- Closes the top of a frame post and carries the emergency stop of a test rig.
- Datum: the post's centre. The post is 80 x 80 mm with 3 mm corner radii, and has M8 threads at (-20, -20) and (20, 20), 16 mm deep.
- An upright steel tab, 4.76 mm thick and turned 40 degrees to face the operator, is welded on top. Its front face meets the cap along a line from (-40, -7) to (-12, 17).
- The stop's box is screwed to that tab and stands directly on the cap. It covers the screw at (-20, -20).
- Load: a hard slap on the button, taken as 200 N, 36 mm above the cap.
- Hands touch it daily.
- Two per year.

Because a steel tab is welded on, the cap is S235 plate, laser-cut to the post's own 80 x 80 outline with 3 mm corners, so that its own edges don't overhang.

The box stands on the surface, over one of the screws, so both heads have to lie flush. An 18 mm countersink for M8 is 4.5 mm deep, and a plate of 6.35 mm leaves 1.85 mm of straight hole under it. An M8 x 20 screw then reaches 13.65 mm into the post, within its 16 mm of thread.

The slap gives 200 x 0.036 = 7.2 Nm at the weld. Spread over only the 37 mm where the tab stands on the plate, that bends it with 29 MPa. The cap is tumbled before welding, because hands meet its edges, and painted afterwards.

CAD program (CadQuery, mm):

```python
"""Post cap."""

import cadquery as cq

CELL, POST = 40, 80
PROFILE_R = 3
POST_CAP_T = 6.35


def pm(size):
    return -size / 2, size / 2


PAIR = pm(CELL)
POST_CAP_SCREWS = [(u, u) for u in PAIR]

result = (
    cq.Workplane("XY")
    .box(POST, POST, POST_CAP_T, centered=(True, True, False))
    .edges("|Z")
    .fillet(PROFILE_R)
    .faces(">Z")
    .workplane(origin=(0, 0, POST_CAP_T))
    .pushPoints(POST_CAP_SCREWS)
    .cskHole(9, 18, 90)
)
```
